- Closes the underside of a robot arm's cast base, so that coolant and dust stay away from the cables inside (IP65).
- Datum: the base's lower face, which stands on the floor.
- The base has a round recess, 296 mm across and 8 mm deep from that face. In its floor is a 264 mm opening.
- Six M5 threads, 9 mm deep, stand in the recess floor on a 280 mm circle, the first at 30° from the base's x axis.
- A rubber gasket, 1.25 mm thick when squeezed, lies between the recess floor and this part.
- Nothing may stand below the base's lower face.
- It carries no load beyond the squeeze of the gasket.
- 300 a year.

The cover has to squeeze a gasket and stay inside an 8 mm recess. A flat disc can do both, so it is cut by laser from 3 mm S235 sheet and painted against coolant.

The thickness comes from the stack: 1.25 mm of gasket, 3 mm of sheet and 2.75 mm of button head make 7 mm. That leaves 1 mm between the screw heads and the floor.

The disc is 294 mm across, 1 mm clear of the recess all round. It overlaps the 264 mm opening by 15 mm, which is the sealing land. Twelve 5.5 mm holes on the 280 mm circle, the first at 15°, take the M5 screws and keep 4.25 mm of metal to the edge.

With only the six screws of the brief, the cover would not seal to IP65. They would stand 147 mm apart, and squeezing the rubber from 1.5 mm to 1.25 mm takes at least 0.6 MPa, or 9 N per mm of the land. Taken as a built-in strip as wide as the land, the rim would bow by 9 × 147⁴ / (384 × 210,000 × 33.75) = 1.5 mm. The sheet inside it may halve that, which is still three times the squeeze, so the gasket would hardly be pressed midway between the screws.

Twelve screws stand 73 mm apart. The same sum then gives a bow of 0.1 mm, which leaves over half of the squeeze. The first is at 15°, because at 0° a thread would all but meet one of the connector plate's.

The base's designer is asked for twelve M5 threads, 9 mm deep, on the same circle, the first at 15°, in place of the six. The gasket's designer is asked for twelve 5.5 mm holes to match. The cover can't be screwed to a base that has the six threads, since none of them lies under one of its holes.

CAD program (FreeCAD, mm):

```python
"""Floor cover. z = 0 is the face on the gasket, 6.75 above the base's lower face; +z points down to the floor."""

import math
import FreeCAD as App
import Part
from FreeCAD import Vector


def polar(r, angle):
    return r * math.cos(math.radians(angle)), r * math.sin(math.radians(angle))


def ring_of(d, count, start=0):
    return [polar(d / 2, start + 360 * k / count) for k in range(count)]


CLEARANCE = {3: 3.4, 4: 4.5, 5: 5.5, 6: 6.6, 8: 9, 10: 11, 12: 13.5, 16: 18}  # ISO 273, medium, but for M16, which has 17.5 there
SHEET = 3
FLOOR_COVER = 294
FLOOR_SCREWS = ring_of(280, 12, 15)  # with six, the rim would bow off the gasket between them


def cleared(shape, at, screw, depth):
    """Clearance holes right through."""
    holes = [Part.makeCylinder(CLEARANCE[screw] / 2, depth + 1, Vector(x, y, -0.5)) for x, y in at]
    return shape.cut(holes)


def cover(d, screws, screw, thick=SHEET):
    plate = Part.makeCylinder(d / 2, thick)
    return cleared(plate, screws, screw, thick)


floor = cover(FLOOR_COVER, FLOOR_SCREWS, 5)

result = floor
Part.show(result)
```
